Inside a pool robot a soft felt bag has two long pockets. Each pocket needs a support that keeps it standing when the pump is off, so that the cloth doesn't sink onto the inlets. Two per robot, 40,000 a year.

Measure from the lid's upper face, z up, in mm. The lid has two blind sockets at x = ±136, open at z = 14 and 3.15 in diameter at their bottom, z = 0. The pocket is 298 long inside and about 31 wide at its top, centred over the sockets, and its cloth ends at z = 113.2. Allow for 5 N of wet cloth and dirt hanging on the middle. The support must not cut the felt, nor block the flow, and it stays in chlorinated or salty water.

A single wire blocks almost no flow, so the support is a plain hoop of 3 mm stainless steel 316, which fits the sockets and stands pool water.

It is 272 mm wide between leg axes. The crossbar's axis lies at 111.7 mm, so its top just touches the cloth at 113.2. Both corners are bent to a 15 mm radius, which is gentle on the felt and easy to bend. Each hoop takes about 480 mm of wire and two bends in one plane.

With 5 N at the middle, a freely supported 272 mm span sags by 5 × 272³ / (48 × 193,000 × 4) = 2.7 mm. The legs stiffen the corners, so the real sag is smaller. The straight legs go to the bottom of the sockets and are fixed there with epoxy.

The model, in CadQuery:

```python
"""Filter hoop. Holds a pocket of the bag up; its legs are set in the lid's sockets with epoxy"""

import cadquery as cq

TUB_RIM = 16
BAG_T = 0.8
BAG_TOP = 130
WIRE_D = 3
HOOP_X = 136
HOOP_R = 15
HOOP_H = BAG_TOP - BAG_T - WIRE_D / 2 - TUB_RIM

path = (
    cq.Workplane("XZ")
    .moveTo(-HOOP_X, 0)
    .lineTo(-HOOP_X, HOOP_H - HOOP_R)
    .tangentArcPoint((-HOOP_X + HOOP_R, HOOP_H), relative=False)
    .lineTo(HOOP_X - HOOP_R, HOOP_H)
    .tangentArcPoint((HOOP_X, HOOP_H - HOOP_R), relative=False)
    .lineTo(HOOP_X, 0)
)

hoop = cq.Workplane("XY").center(-HOOP_X, 0).circle(WIRE_D / 2).sweep(path)

result = hoop
```
